Three of these, evenly spaced, hold up a desktop turret. Each joins the central hub to a foot. We need 60 a year.

Measure from the hub's vertical centre line and the desk.

- Hub: a level, closed mortise. Its floor is 36.1 mm up and it is 6.0 mm high. It is 5.3 mm wide at 6.9 mm from the centre line, widens to 14.3 mm at 11.6 mm, and stays that wide to its mouth, which slopes from 11.7 mm out at the floor to 16.8 mm at the top. Beside the mouth the hub's face is flat and has the same slope. A 2 mm tapping screw comes up through its floor at 9.4 mm.
- Foot: a mortise 4.7 mm wide, 5.3 mm deep in section and 6.5 mm long. Its mouth is centred 43.3 mm out and 14.4 mm up, and it slopes down and outwards at 42 degrees.
- Above 44 mm the gun body turns.

Both joints are glued with epoxy. The foot pushes up with 30 N at worst, 73 mm from the centre line. Dry classroom use.

The 30 N acts about 30 mm outside the foot's mortise, so the leg is a beam in bending and wants its layers lengthwise. I print it in solid PLA, flat on its upper face.

Two struts spread in a V from the ankle to either side of the hub mortise and so brace the leg sideways. They grow from 4.6 x 5 mm at the ankle to 6.2 x 7.5 mm from 14 mm along, because the moment grows towards the hub. A 5 mm crossbar joins their upper ends to the tongue. Each strut ends outside the tongue and twists the bar with 15 × 58 = 870 N mm, which gives 870 / (0.231 × 7.5 × 5²) = 20 MPa in shear. In a 2.5 mm bar it would be 870 / (0.267 × 7.5 × 2.5²) = 70 MPa, about twice what PLA bears.

The foot's mortise limits the tenon to 4.4 x 5 mm. That is the weakest section: 30 × 30 / (4.4 × 5² / 6) = 49 MPa, close to what PLA bears, so it is tested first.

At the hub a level tongue, 14 mm wide and 5.6 mm high, bears on the mortise's floor and roof. It has a 1.6 mm pilot for the screw. Both ends are chamfered 0.5 mm to enter easily.

CAD program (CadQuery, mm):

```python
"""Leg. Its origin is at the ankle, 43 mm from the hub's centre line and 14 mm above the desk; x runs up the leg to the hub, and z points to its upper face. LEG_ON_STAND puts it in its place."""

import cadquery as cq

LEAD_IN = 0.5
PILOT = 1.6
ANKLE_R, ANKLE_Z, LEG_SLOPE, LEG_L = 43, 14, 42, 38
STRUT_TOP, STRUT_EDGE = 3, 1.2
STRUT_SPREAD = (1.1, 12.7)  # off the leg's middle at the ankle and at the hub
STRUT_ROWS = [(0, 4.6, 5), (9, 4.6, 5), (14, 6.2, 7.5), (LEG_L, 6.2, 7.5)]  # along the leg, width, depth
CROSSBAR = (5, STRUT_ROWS[-1][2])  # thickness along the leg, depth; the struts twist it
ANKLE_TENON = (6, 4.4, 5)  # length, width, depth
TONGUE_TIP, TONGUE_TIP_W, TONGUE_W, LEG_SCREW_R = 7, 5, 14, 9.4  # a leg's level tongue in the hub, from the hub's centre line
GUN_Z = 60.5
BODY_AF = 32
BODY_HALF = BODY_AF / 2
WASHER_T = 0.5
SEAT_Z = GUN_Z - BODY_HALF - WASHER_T  # the top of the hub's rim, above the desk
LEG_ON_STAND = (
    cq.Location((ANKLE_R, 0, ANKLE_Z))
    * cq.Location((0, 0, 0), (0, 0, 1), 180)
    * cq.Location((0, 0, 0), (0, 1, 0), -LEG_SLOPE)
)
LEG_TOP, LEG_UNDER = [
    cq.Vector(*(LEG_ON_STAND * cq.Location((LEG_L, 0, STRUT_TOP - depth))).toTuple()[0]) for depth in (0, CROSSBAR[1])
]  # the edges of a leg's upper end


def cut_corners(width, height, corner):
    """The corners of a rectangle about the origin whose four corners are cut at 45 degrees."""
    w, h = width / 2, height / 2
    half = [(w - corner, -h), (w, corner - h), (w, h - corner), (w - corner, h)]
    return half + [(-x, -y) for x, y in half]


def leg_tongue(play=0, relief=0):
    """A leg's tongue as it lies on the stand: level, so that the hub's roof and floor take the leg's moment in compression."""
    tip, narrow, wide, end = TONGUE_TIP - play, TONGUE_TIP_W / 2 + play, TONGUE_W / 2 + play, LEG_TOP.x + 10 * play
    return (
        cq.Workplane("XY", origin=(0, 0, LEG_UNDER.z))
        .polyline([(tip, -narrow), (LEG_UNDER.x - play, -wide), (end, -wide), (end, wide), (LEG_UNDER.x - play, wide), (tip, narrow)])
        .close()
        .extrude(LEG_TOP.z - LEG_UNDER.z + play + relief)
    )


near, far = STRUT_SPREAD
leg = cq.Workplane("XY").box(CROSSBAR[0], 2 * far, CROSSBAR[1], centered=(False, True, False)).translate((LEG_L - CROSSBAR[0], 0, STRUT_TOP - CROSSBAR[1]))
for side in (-1, 1):
    sections = []
    for x, width, depth in STRUT_ROWS:
        y, z = side * (near + (far - near) * x / LEG_L), STRUT_TOP - depth / 2
        corners = [cq.Vector(x, y + u, z + v) for u, v in cut_corners(width, depth, STRUT_EDGE)]
        sections.append(cq.Wire.makePolygon(corners, close=True))
    leg = leg.union(cq.Workplane(obj=cq.Solid.makeLoft(sections, True)))

tongue = (
    leg_tongue()
    .faces("<X")
    .edges("|Y")
    .chamfer(LEAD_IN)
    .cut(cq.Workplane("XY").center(LEG_SCREW_R, 0).circle(PILOT / 2).extrude(SEAT_Z))
)
beyond_leg = cq.Workplane("YZ", origin=(LEG_L, 0, 0)).rect(2 * TONGUE_W, 2 * TONGUE_W).extrude(LEG_L)
leg = leg.union(beyond_leg.intersect(cq.Workplane(obj=tongue.val().moved(LEG_ON_STAND.inverse))))

tenon = cq.Workplane("XY").box(*ANKLE_TENON, centered=(False, True, False)).translate((-ANKLE_TENON[0], 0, STRUT_TOP - ANKLE_TENON[2]))
leg = leg.union(tenon).faces("<X").edges().chamfer(LEAD_IN)

result = leg
```
